The rear of a pool robot rests on two soft rings, which also scrub and must grip wet tile.

Each ring sits on a tube 60 mm across, whose axis runs 49 mm above the floor. It turns with the tube at 47 rpm, faster than the robot travels, so it always slips a little.

- Between two finned sleeves there is a gap of 21 mm; their fins also reach radius 49.
- Set down full of water, the robot weighs 200 N. About half is on the rear, so 50 N falls on each ring.
- It must stay put on the tube without any stop but the sleeves, and be replaceable. The way off the tube leads outward, past two sleeves and a cemented flange 66 mm across.
- Chlorinated water; 80,000 a year.

Grip on wet tile calls for a soft, open surface that presses the water film away, so the ring is foam, shaped in a two-plate mould.

- Outer radius 49 mm, the height of the axis, so it carries the rear at the same level as the fins beside it.
- Width 21 mm, which fills the gap; the sleeves then keep it from wandering.
- The bore is 58 mm at one face and 58.6 at the other. Stretched onto the 60 mm tube it holds by its own tension, and a worn ring pulls off once the two sleeves outside it are off. To pass the flange, the new ring must stretch by 14%, from 58 to 66 mm, which soft foam bears.
- That leaves about 19 mm of foam over the tube, to give under the 50 N.
- Outside and bore taper by 0.3 mm in radius over the width, so that the ring leaves the mould. One outer edge is rounded by 1.5 mm.

CAD program (CadQuery, mm):

```python
"""Foam ring."""

import cadquery as cq

REAR_Z = 49
ROLLER_R = REAR_Z
REAR_TUBE_D = 60
FOAM_W = 21

ring = (
    cq.Workplane("XZ")
    .polyline([
        (REAR_TUBE_D / 2 - 1, 0),
        (ROLLER_R, 0),
        (ROLLER_R - 0.3, FOAM_W),
        (REAR_TUBE_D / 2 - 0.7, FOAM_W),
    ])
    .close()
    .revolve(360, (0, 0, 0), (0, 1, 0))
    .faces(">Z")
    .edges(cq.selectors.RadiusNthSelector(-1))
    .fillet(1.5)
)

result = ring
```
